This red trim band sits on the oval collar of a robot's plastic shell, carries two white half covers, and drains the rain that passes them. Take the pedestal's axis and the collar's flat top as datum, with Y to the rear. The collar is 176 mm wide and 262 long, centred at Y -22, and its sides flare 8 degrees downward from a top edge rounded to 6 mm. Its top has a 132 mm hole round the axis, through which a 125 mm pedestal flange passes. A rubber seal ring must be held 25 mm above the collar's top, outside that flange. The covers' M4 screws pass through at Y -126 and 88 into threaded inserts, whose heads are 9 mm across and stand up 1 mm. The shell also offers a pilot hole for a 2.9 mm screw in its front face, 13 mm down. Water has to leave at the rear. Only the covers' screws load it. Outdoors, 60 a year.

Gutter, tube and wrapped edge in one piece would need a costly mould, with a slide for the tongue's screw hole and pad, and 60 a year don't pay for it. I print the band in resin and paint it, which also protects it from the sun.

It lies on the collar's top and wraps 2 mm over its edge, with 3 mm of wall and a 0.6 mm gap for paint and forming tolerance; the collar's rounded edge widens the gap to 1.3 mm or more under the wrap. At the front a rounded tongue reaches down to the small screw, with a pad behind it that fills the gap, so tightening doesn't bend it.

A tube of 132 mm bore and 3 mm wall rises 25 mm to hold the seal ring. Round it runs the gutter. Its floor falls 0.6 degrees to the rear, where three 6 mm slots cut the rim. Bosses of 18 mm keep the screw holes above the water, and 9.6 mm recesses below clear the inserts' heads.

The part in CadQuery (millimetres):

```python
"""Collar band. Z counts from the ground, so the collar's top lies at Z = 562."""

import math
import cadquery as cq

COLLAR_A, COLLAR_B, COLLAR_Y, COLLAR_Z, COLLAR_LEAN = 88, 131, -22, 562, 8
BAND_T = 3
BAND_GAP = 0.6
BAND_Z = (560, 569)
CAP_SCREW_Y = (-126, 88)
COLLAR_HOLE = 132
UPSTAND_D = 138
UPSTAND_Z = 587
GUTTER_Z, GUTTER_FALL, DRAIN_X, DRAIN_W = 566, 0.6, (-30, 0, 30), 6  # the band drains to the rear
CLEAR = {2: 2.4, 3: 3.4, 4: 4.5, 5: 5.5, 6: 6.6, 8: 9}


def sin(a):
    return math.sin(math.radians(a))


def cos(a):
    return math.cos(math.radians(a))


def tan(a):
    return math.tan(math.radians(a))


def round_bar(d, z0, z1, points=((0, 0),)):
    return cq.Workplane("XY", origin=(0, 0, z0)).pushPoints(points).circle(d / 2).extrude(z1 - z0)


def on_collar(z, w=0):
    """The collar's half width and half length at a height, moved in by w."""
    grow = (COLLAR_Z - z) * tan(COLLAR_LEAN) - w / cos(COLLAR_LEAN)
    return COLLAR_A + grow, COLLAR_B + grow


CAP_SCREWS = [(0, y) for y in CAP_SCREW_Y]
TONGUE_SCREW = cq.Plane(
    origin=(0, COLLAR_Y - on_collar(549)[1], 549),
    xDir=(1, 0, 0),
    normal=(0, -cos(COLLAR_LEAN), sin(COLLAR_LEAN)),
)


def collar_body(w, z0, z1):
    return (
        cq.Workplane("XY", origin=(0, COLLAR_Y, z0))
        .ellipse(*on_collar(z0, w)[::-1], rotation_angle=90)
        .workplane(offset=z1 - z0)
        .ellipse(*on_collar(z1, w)[::-1], rotation_angle=90)
        .loft(ruled=True)
    )


z0, z1 = BAND_Z
tongue = (
    cq.Workplane("XZ", origin=(0, 200, 0))
    .polyline([(-100, z1), (-100, z0), (-26, z0), (0, 526), (26, z0), (100, z0), (100, z1)])
    .close()
    .extrude(400)
    .edges("<Z")
    .fillet(14)
    .edges(cq.selectors.BoxSelector((-27, -1, z0 - 1), (27, 1, z0 + 1)))
    .fillet(22)
)

# between the rim and the screw bosses, with its drains through the rim
gutter = (
    cq.Workplane("XY", origin=(0, COLLAR_Y, 0))
    .ellipse(*on_collar(z1, 4)[::-1], rotation_angle=90)
    .extrude(10)
    .union(
        cq.Workplane("XY")
        .pushPoints([(x, COLLAR_B) for x in DRAIN_X])
        .rect(DRAIN_W, 100)
        .extrude(10)
    )
    .cut(round_bar(18, 0, 10, CAP_SCREWS))
    .rotate((0, 0, 0), (1, 0, 0), -GUTTER_FALL)
    .translate((0, 0, GUTTER_Z))
)

band = (
    collar_body(-BAND_T - BAND_GAP, 530, z1)
    .cut(collar_body(-BAND_GAP, 520, COLLAR_Z))
    .intersect(tongue)
    .cut(cq.Workplane("XY").box(100, 200, z0 - 500, centered=(True, False, False)).translate((0, 0, 500)))
    .cut(gutter)
    .union(round_bar(UPSTAND_D, COLLAR_Z + 1, UPSTAND_Z))
    .cut(round_bar(COLLAR_HOLE, COLLAR_Z, UPSTAND_Z))
    .cut(round_bar(CLEAR[4], COLLAR_Z - 2, COLLAR_Z + 10, CAP_SCREWS))
    .cut(round_bar(9.6, COLLAR_Z, COLLAR_Z + 1.2, CAP_SCREWS))
    .union(cq.Workplane(TONGUE_SCREW).workplane(offset=0.1).circle(7 / 2).extrude(BAND_GAP + 0.9))
    .cut(cq.Workplane(TONGUE_SCREW).circle(3.2 / 2).extrude(6))
)

result = band
```
